- Stores compressed air for the small pistons of a benchtop laboratory instrument. Each piston stroke draws 0.38 ml, and should lower the absolute pressure by less than 1%.
- Lies level between two end caps that stand on the instrument's floor, with its axis 29 mm above that floor.
- Measured along the axis from the first cap's shoulder, the second cap's shoulder lies at 119 mm. Each cap has a round socket, 32.3 mm in diameter and 8 mm deep, in front of its shoulder.
- Behind each shoulder, a 26 mm opening leads to a chamber. The two chambers add 12 ml.
- Working pressure is 3.5 bar; a relief valve opens at 4.5 bar. Both ends must be airtight.
- Room air at 15 to 30 °C is compressed undried, so water can condense inside.
- 1,000 a year.

The part has to hold air at up to 4.5 bar between two given sockets, so a plain round tube is enough. It is sawn from drawn 6061 aluminium tube, which needs no tool of its own. The alloy withstands some condensate uncoated.

- **Length:** 119 mm, from shoulder to shoulder.
- **Outside:** 32 mm. This leaves 0.15 mm all round in the sockets for glue, which both holds and seals. The end force is 0.45 MPa × 804 mm² = 362 N. Each joint has π × 32 × 8 = 804 mm² of glue, so the shear is only 0.45 MPa.
- **Wall:** 2 mm. The hoop stress is 0.45 × 28 / (2 × 2) = 3.2 MPa, far below what the alloy bears. The 28 mm bore is wider than the caps' 26 mm openings, so the whole end face rests on the shoulder.
- **Volume:** 616 mm² × 119 mm = 73 ml, or 85 ml with the chambers. One stroke takes 0.38 / 85 = 0.4%.

The model, in OpenSCAD:

```openscad
// Reservoir tube.

$fn = 96;

TANK_X = [78, -47];
TANK_D = 32;
TANK_WALL = 2;
TANK_CAP = [22, 40, 47];
TANK_SEAT = 8;

eps = 0.01;

d = TANK_D;
wall = TANK_WALL;
length = TANK_X[0] - TANK_X[1] - TANK_CAP[0] + 2 * TANK_SEAT;

difference() {
    cylinder(d = d, h = length);
    translate([0, 0, -eps])
        cylinder(d = d - 2 * wall, h = length + 2 * eps);
}
```
